Front half of an air swivel's body, 20,000 a year. Datum: joint face and shaft axis, heights outward, angles from the top seen from outside.

Inside: half a chamber, 45 bore, floor at 22.5, corners R3, 8 bar; a 22 x 6 bearing, outer face at 30; then a 16 x 2 dust ring. The 10 mm shaft runs out through both. A divider's tenon, 12.6 x 5 x 3, centred 16.8 above the axis, with ends rounded to R3.1 about a line 17.4 above it, pushes 200 N both ways. Two stop pegs, 5.5 x 4.5 x 3, at radius 17 and 10° above horizontal, push 200 N upward.

Joint: the rear half has a recess 48.6 across, 3.5 ± 0.01 deep, shared with a 46 x 1 O-ring; three M4 screws, 3 kN each, on a 55 circle at 60, 180 and 300°; a 3 mm dowel at radius 28.5, 13° right of bottom.

Outside: M4 threads on a 56 circle at 0, 120 and 240°, 25 h8 boss, M5 port 13° left of top at height 7.5. Within 75 across.

The shell needs an airtight bore, true seats and many holes, at a volume that pays for a die. I choose A380, die-cast with 1° of draft, with chamber and seats turned.

The wall is 10 mm thick and would tend to go porous, so six oval pockets, 9.5 x 5 x 25, core it from the joint. They leave 3.3 mm round the bore.

The spigot's foot is 48.56 across and centres the joint. Its 47 nose leaves the O-ring 0.8 mm of radial room. It stands 3.53 high, held to ± 0.01 like the recess's depth, so it lands on the floor of the 3.5 recess at least 0.01 before the joint faces meet; a slit there would let air round through the O-ring's gland.

The divider's load reverses, so its slot is milled for a press fit. The pegs are pushed one way only, so their pockets stay as cast, with 3° of draft, and lie half a degree low to take up the play. Hexagon pockets 5.5 deep sink the screw heads below the face. The bearing stops against a shoulder at 30, and a 15.7 seat grips the dust ring.

The part in FreeCAD (millimetres):

```python
"""Front shell."""

import FreeCAD as App
import Part
from FreeCAD import Vector
from math import cos, degrees, radians, sin, sqrt, tan

body_d = 65.7
wall_draft = 1
face_z = 28
pad_z = 30
boss_z = 33
edge_r = 0.3
boss_d = 25  # machined to h8 and left bare, for a 25 H7 centring bore
boss_play = 0.02
ring_line_d = 18.2
ring_line_depth = 0.15
opening_d = 12
band_w = 24.8
band_rise = 1
pad_w = 11
pad_nose = 19.2
pad_nose_r = 15
edge_break = 0.2  # on the pads and band
blend_r = 0.4  # along the band, and at the corners of pads and hexagon pockets
top_angle = 90
mount_circle = 56
mount_thread = 4
mount_sink_d = 5
mount_thread_l = 12
mount_core_d = 5
screw_circle = 55
screw_hole_d = 4.3
pocket_af = 7.2  # takes head or nut after casting scatter and paint
head_pocket = 5.5
wall_core_r, wall_core_l, wall_core_w, wall_core_depth = 28.3, 9.5, 5, 25
wall_core_draft = 1.5
port_angle = 13
port_z = 7.5
port_thread = 5
port_spot_d = 8.5
port_spot_depth = 0.5
port_sink_d = 5.4
port_drill_d = 4.2
port_thread_l = 5.5
port_drill_l = 7.5
passage_d = 2.5
bore_d = 45
floor_z = 22.5
corner_r = 3
lead_in = 0.3
bore_lead, bore_lead_l = 0.4, 1.5  # at both mouths of the bore; the seals swell into the groove that they leave
spigot_d = 48.6
spigot_h = 3.5
spigot_play = 0.04
spigot_nip = 0.03  # its end always lands before the joint faces, so no slit lets air through the gland round blade and divider
nose_d, nose_l, nose_break = 47, 1.4, 0.1
dowel_d, dowel_l = 3, 12
dowel_circle, dowel_angle = 57, 283
dowel_tight = 0.02
dowel_drill_d = 2.8
dowel_drill_past = 1
bearing_d, bearing_w = 22, 6
bearing_z = 24
bearing_play = 0.01  # H7 seat: the bearings are pressed on the shaft, and slide into the shells
dust_seal_w = 2
dust_seal_z = 30.2
dust_seat_d = 15.7
tenon_r = 17
mortise_depth = 3.4
slot_r, slot_l, slot_w = 17.4, 12.5, 6.2  # its mortises are milled, and its tenons pressed in, because the load on them reverses
stop_angle = 10
tenon_l, tenon_w, tenon_corner = 5.5, 4.5, 1
tenon_draft = 3
tenon_play, tenon_radial_play = 0.15, 0.25
mortise_lead = 0.4
body_r = body_d / 2
bore_r = bore_d / 2
slope = tan(radians(wall_draft))
port_seat_r = body_r + band_rise - port_z * slope - port_spot_depth
mount_angles = [top_angle + 120 * k for k in range(3)]
screw_angles = [angle + 60 for angle in mount_angles]
wall_core_angles = [angle + 30 for angle in mount_angles + screw_angles]
thrust_angle = stop_angle - degrees(tenon_play / tenon_r)  # a stop's tenons lie on their loaded flanks, so their play adds nothing to the swing
mortise_angles = [thrust_angle, 180 - thrust_angle]
shoulder_z, boss_lip_z = bearing_z + bearing_w, dust_seal_z + dust_seal_w
seats = [((bearing_d + bearing_play) / 2, floor_z, shoulder_z), (dust_seat_d / 2, shoulder_z, boss_lip_z)]  # radius, mouth, end
front_dowel = (dowel_angle, dowel_d - dowel_tight, dowel_l / 2)  # angle, diameter and depth of its hole
ORIGIN = Vector(0, 0, 0)
UP = Vector(0, 0, 1)


def polar(r, angle, z=0):
    return Vector(r * cos(radians(angle)), r * sin(radians(angle)), z)


def line(a, b):
    return Part.LineSegment(a, b).toShape()


def arc(a, b, c):
    return Part.Arc(a, b, c).toShape()


def top_edges(shape, z):
    return [e for e in shape.Edges if e.CenterOfMass.z > z - 0.01]


def turned(points):
    """The solid turned about the z axis from a profile of (radius, z)."""
    corners = [Vector(r, 0, z) for r, z in points]
    return Part.Face(Part.makePolygon(corners + corners[:1])).revolve(ORIGIN, UP, 360)


def drafted_cone(r, height):
    return Part.makeCone(r, r - height * slope, height)


def rounded(centres, r, z):
    """The outline at height z whose corners are arcs of radius r about the centres, given anticlockwise."""
    points = [Vector(x, y, z) for x, y in centres]
    edges = []
    for k, point in enumerate(points):
        after = points[(k + 1) % len(points)]
        come = (point - points[k - 1]).normalize()
        go = (after - point).normalize()
        middle = (come - go).normalize()
        side = go.cross(UP)
        edges.append(arc(point + come.cross(UP) * r, point + middle * r, point + side * r))
        edges.append(line(point + side * r, after + side * r))
    return Part.Wire(edges)


def pad_outline(z, inset):
    """A mounting pad's outline on the x axis, its nose towards the centre."""
    nose_x = pad_nose + pad_nose_r
    end_x = mount_circle / 2 + pad_w
    half_w = pad_w / 2 - inset
    r = blend_r - inset
    blend_y = pad_w / 2 - blend_r
    blend_x = nose_x - sqrt((pad_nose_r - blend_r) ** 2 - blend_y ** 2)
    nose = Vector(nose_x, 0, z)
    blend = Vector(blend_x, blend_y, z)
    out = (blend - nose).normalize()
    side = Vector(blend_x, half_w, z)
    middle = blend + (out + Vector(0, 1, 0)).normalize() * r
    tip = nose + out * (pad_nose_r - inset)
    end = Vector(end_x, half_w, z)

    def other(p):
        return Vector(p.x, -p.y, p.z)

    return Part.Wire([
        line(other(end), end),
        line(end, side),
        arc(side, middle, tip),
        arc(tip, nose - Vector(pad_nose_r - inset, 0, 0), other(tip)),
        arc(other(tip), other(middle), other(side)),
        line(other(side), other(end)),
    ])


def chamber_room():
    room = Part.makeCylinder(bore_r, 2 * floor_z, Vector(0, 0, -floor_z))
    return room.makeFillet(corner_r, top_edges(room, floor_z))


def stop_mortise():
    """The cast pocket for a stop segment's tenon, on the x axis, with its lead-in."""
    draft = tan(radians(tenon_draft))
    levels = [(-corner_r, mortise_lead + corner_r * draft), (0, mortise_lead), (mortise_lead, -mortise_lead * draft), (mortise_depth, -mortise_depth * draft)]
    r = tenon_corner + tenon_play
    x = tenon_l / 2 + tenon_radial_play - r
    y = tenon_w / 2 + tenon_play - r
    centres = [(tenon_r + x, -y), (tenon_r + x, y), (tenon_r - x, y), (tenon_r - x, -y)]
    return Part.makeLoft([rounded(centres, r + more, floor_z + depth) for depth, more in levels], True, True)


def divider_mortise():
    """The slot for the divider's tenon, with its lead-in."""
    draft = tan(radians(tenon_draft))
    levels = [(-corner_r, lead_in + corner_r * draft), (0, lead_in), (lead_in, 0), (mortise_depth, 0)]
    x = (slot_l - slot_w) / 2
    centres = [(-x, slot_r), (x, slot_r)]
    return Part.makeLoft([rounded(centres, slot_w / 2 + more, floor_z + depth) for depth, more in levels], True, True)


def wall_core():
    y = (wall_core_l - wall_core_w) / 2
    centres = [(wall_core_r, -y), (wall_core_r, y)]
    outlines = []
    for z in (0, wall_core_depth):
        less = z * tan(radians(wall_core_draft))
        outlines.append(rounded(centres, wall_core_w / 2 - less, z))
    return Part.makeLoft(outlines, True, True)


def hexagon_pocket(pocket_depth):
    centre_r = (pocket_af / 2 + pocket_depth * slope - blend_r) / cos(radians(30))
    corners = [polar(centre_r, 60 * k) for k in range(6)]
    centres = [(p.x, p.y) for p in corners]
    bottom = rounded(centres, blend_r - pocket_depth * slope, face_z - pocket_depth)
    return Part.makeLoft([bottom, rounded(centres, blend_r, face_z)], True, True)


def shell_casting(pocket_depth):
    """The shell's outside and cored holes about a solid middle."""
    body = drafted_cone(body_r, face_z)
    body = body.makeFillet(edge_r, top_edges(body, face_z))

    # Two lower mounting pads, rooted below the face to fill the rounded rim
    outside = drafted_cone(body_r, pad_z)
    outside = outside.makeChamfer(edge_break, top_edges(outside, pad_z))
    root_z, break_z = face_z - 1, pad_z - edge_break
    pad = Part.makeLoft([
        pad_outline(root_z, (root_z - face_z) * slope),
        pad_outline(break_z, (break_z - face_z) * slope),
        pad_outline(pad_z, (pad_z - face_z) * slope + edge_break),
    ], True, True)
    pads = [pad.rotated(ORIGIN, UP, angle).common(outside) for angle in mount_angles[1:]]

    # Port band, which is also the third pad
    foot, top = band_w / 2, band_w / 2 - pad_z * slope
    profile = Part.makePolygon([Vector(-foot, 0, 0), Vector(foot, 0, 0), Vector(top, 0, pad_z), Vector(-top, 0, pad_z), Vector(-foot, 0, 0)])
    band = Part.Face(profile).extrude(Vector(0, body_d, 0)).common(drafted_cone(body_r + band_rise, pad_z))
    band = band.makeFillet(blend_r, [e for e in band.Edges if 1 < e.CenterOfMass.z < face_z and e.CenterOfMass.y > bore_r])
    band = band.makeChamfer(edge_break, top_edges(band, pad_z))

    # Centring boss, cast with draft and machined straight
    boss = Part.makeCylinder((boss_d - boss_play) / 2, boss_z - face_z, Vector(0, 0, face_z))
    boss = boss.makeChamfer(lead_in, top_edges(boss, boss_z))
    casting = body.multiFuse(pads + [band, boss]).removeSplitter()

    # Hexagon pockets for screw heads or nuts
    pocket = hexagon_pocket(pocket_depth)
    cores = [pocket.translated(polar(screw_circle / 2, angle)) for angle in screw_angles]
    # Mounting holes, cored from the joint down to their threads
    for angle in mount_angles:
        cores.append(Part.makeCone(mount_core_d / 2, mount_thread / 2 + 0.1, pad_z - mount_thread_l, polar(mount_circle / 2, angle)))
    # Coring between the holes
    core = wall_core()
    cores += [core.rotated(ORIGIN, UP, angle) for angle in wall_core_angles]
    # Mortises in the floor for the divider and the stop segments
    cores.append(divider_mortise())
    mortise = stop_mortise()
    cores += [mortise.rotated(ORIGIN, UP, angle) for angle in mortise_angles]
    for core in cores:
        casting = casting.cut(core)
    return casting


def shell_seats():
    """The turned steps from the floor outward, as (radius, z): bearing seat, dust seal seat, opening."""
    points = [point for r, mouth, end in seats for point in ((r + lead_in, mouth), (r, mouth + lead_in), (r, end))]
    return points + [(opening_d / 2, boss_lip_z), (opening_d / 2, boss_z)]


def bore_mouth(z):
    """The lead-in of a bore that begins at z, as (radius, z)."""
    return [(bore_r + bore_lead, z), (bore_r, z + bore_lead_l)]


def shell_spigot():
    """The outside of the front shell's spigot, as (radius, z) from its end to the joint face."""
    foot_r, nose_r, end, step = (spigot_d - spigot_play) / 2, nose_d / 2, -spigot_h - spigot_nip, nose_l - spigot_h
    return [(nose_r - nose_break, end), (nose_r, end + lead_in), (nose_r, step), (foot_r - nose_break, step), (foot_r, step + lead_in), (foot_r, 0)]


def port_tool():
    """Spot face, thread, drill and passage of the port, as turned about its axis from the spot face."""
    spot_r, sink_r, thread_r = port_spot_d / 2, port_sink_d / 2, port_thread / 2
    drill_r, passage_r = port_drill_d / 2, passage_d / 2
    tip = (drill_r - passage_r) / tan(radians(70))
    end = port_seat_r - bore_r + 1
    tool = turned([
        (0, 2 * port_spot_depth),
        (spot_r, 2 * port_spot_depth),
        (spot_r, 0),
        (sink_r, 0),
        (thread_r, thread_r - sink_r),
        (thread_r, -port_thread_l),
        (drill_r, -port_thread_l),
        (drill_r, -port_drill_l),
        (passage_r, -port_drill_l - tip),
        (passage_r, -end),
        (0, -end),
    ])
    angle = top_angle + port_angle
    tool.Placement = App.Placement(polar(port_seat_r, angle, port_z), App.Rotation(UP, polar(1, angle)))
    return tool


def shell(pocket_depth, dowel):
    # Chamber, seats, and the ring line on the boss
    ring_r = ring_line_d / 2
    tools = [
        chamber_room(),
        turned([(0, floor_z)] + shell_seats() + [(0, boss_z)]),
        turned([(ring_r + ring_line_depth, boss_z), (ring_r, boss_z + ring_line_depth), (ring_r - ring_line_depth, boss_z), (ring_r, boss_z - ring_line_depth)]),
    ]
    # Reamed hole for the dowel
    angle, hole_d, depth = dowel
    hole_r, drill_r, drill_end = hole_d / 2, dowel_drill_d / 2, depth + dowel_drill_past
    hole = turned([(0, 0), (hole_r + lead_in, 0), (hole_r, lead_in), (hole_r, depth), (drill_r, depth), (drill_r, drill_end), (0, drill_end)])
    tools.append(hole.translated(polar(dowel_circle / 2, angle)))
    # Mounting threads M4 and holes for the tie screws
    thread_r, sink_r = mount_thread / 2, mount_sink_d / 2
    thread = turned([(0, 0), (thread_r, 0), (thread_r, pad_z - sink_r + thread_r), (sink_r, pad_z), (0, pad_z)])
    tools += [thread.translated(polar(mount_circle / 2, angle)) for angle in mount_angles]
    tools += [Part.makeCylinder(screw_hole_d / 2, boss_z, polar(screw_circle / 2, angle)) for angle in screw_angles]
    # Port: spot face, M5 thread, and the passage into the chamber
    tools.append(port_tool())

    body = shell_casting(pocket_depth)
    for tool in tools:
        body = body.cut(tool)
    return body


# Spigot
spigot = turned(shell_spigot() + [(bore_r, 0)] + bore_mouth(-spigot_h - spigot_nip)[::-1])
front = shell(head_pocket, front_dowel).fuse(spigot).removeSplitter()

result = front
Part.show(result)
```
